Each side of a cart has a plastic panel held at one visible point. Your part does the holding, and it is also the side's only ornament.

Datum: the outer face of the panel's recess, z outward. The panel is 3 mm ABS with a 12 mm hole. Directly behind it stands a metal post, 30 mm across, with an M10 thread 19 mm deep. The post is itself screwed into the cart's frame, by an M8 stud. The recess floor is flat for 62 mm round the hole, and its walls slope away outward. Don't rise more than 18 mm above the floor, or clothes will catch.

A leaning student may press on it with 100 N. Service staff remove the panel a few times in the cart's life; students shouldn't manage it with bare hands or a coin. We need 80 a year.

One piece can be both screw and ornament, so nothing shows on its face except two small holes. It is turned from 6061-T6 bar, threaded from the back and painted, all but the stud, which must stay bare for its threadlocker.

The disc is 116 mm across, which leaves 4 mm to the edge of the flat floor. It is 14 mm high with a rounded rim, and the middle is dished to 8 mm.

The M10 stud is 20 mm long. After 3 mm of panel, 17 mm enters the post's 19 mm thread, so the disc clamps before the stud bottoms. The first 6 mm is relieved, which lets the disc seat flat and leaves 14 mm of thread. A push at the middle goes through the panel straight into the post. At the rim, 100 N has a lever of 58 mm. Even if the stud took all of that 5.8 N m, its 7.8 mm neck would see 125 MPa, under half of the alloy's yield strength of 276 MPa.

Two 3 mm holes, 40 mm apart and 4 mm deep, take a face spanner. Its handle must be cranked, as the rim stands 6 mm above them. A coin finds no hold there. A hand could still grip the rim, so the stud goes in with medium threadlocker. That alone isn't enough: the post is only screwed in too, and could turn out of the frame with the disc. So the post has to hold harder than the disc. Its designer is asked for high-strength threadlocker on the M8 thread and under the 30 mm shoulder, cured before the panel goes on. That wide shoulder gives the bond far more leverage than the disc's M10 thread has. The frame's designer is asked to keep paint out of the M8 hole and off a 30 mm circle round it, as threadlocker cures only between metal faces. The hold against bare hands rests on both, and the cart's design has neither yet.

Liquid threadlocker can crack ABS. The stud therefore gets a single drop, put deep into the post's thread, and none may touch the panel.

The model, in OpenSCAD:

```openscad
// Side boss.

$fn = 240;

BOSS_D = 116;
BOSS_STUD = 20;
STUD_D = 10;
STUD_CHAMFER = 0.9;

// The run-out of the stud's thread under its shoulder
RELIEF_D = STUD_D - 2.2;
RELIEF_WIDTH = 6;

FLOOR_Z = 8;
RIM_Z = 2;
TOP_Z = 14;
TAPER = 5;
EDGE_R = 2;

HOLE_CIRCLE_D = 40;
HOLE_D = 3;
HOLE_DEPTH = 4;

eps = 0.01;

// Points of an arc about centre, from angle a0 to a1
function arc(centre, radius, a0, a1, steps = 16) =
    [for (k = [0 : steps])
        let (a = a0 + (a1 - a0) * k / steps)
        centre + radius * [cos(a), sin(a)]];

// Half the section of the boss, from [radius, z] corners
module side_boss_profile() {
    r = BOSS_D / 2;
    tilt = atan2(TAPER, TOP_Z - RIM_Z);
    edge_centre = [r - TAPER - EDGE_R * tan((90 - tilt) / 2), TOP_Z - EDGE_R];

    polygon(concat(
        [
            [0, -BOSS_STUD],
            [STUD_D / 2 - STUD_CHAMFER, -BOSS_STUD],
            [STUD_D / 2, -BOSS_STUD + STUD_CHAMFER],
            [STUD_D / 2, -RELIEF_WIDTH],
            [RELIEF_D / 2, -RELIEF_WIDTH],
            [RELIEF_D / 2, 0],
            [r, 0],
            [r, RIM_Z]
        ],
        arc(edge_centre, EDGE_R, tilt, 90),
        [
            [r - 9, TOP_Z],
            [r - 13, FLOOR_Z],
            [0, FLOOR_Z]
        ]
    ));
}

// for a face spanner
module side_boss_holes() {
    for (angle = [0, 180])
        rotate([0, 0, angle])
            translate([HOLE_CIRCLE_D / 2, 0, FLOOR_Z - HOLE_DEPTH])
                cylinder(d = HOLE_D, h = HOLE_DEPTH + eps, $fn = 96);
}

module side_boss() {
    difference() {
        rotate_extrude() side_boss_profile();
        side_boss_holes();
    }
}

side_boss();
```
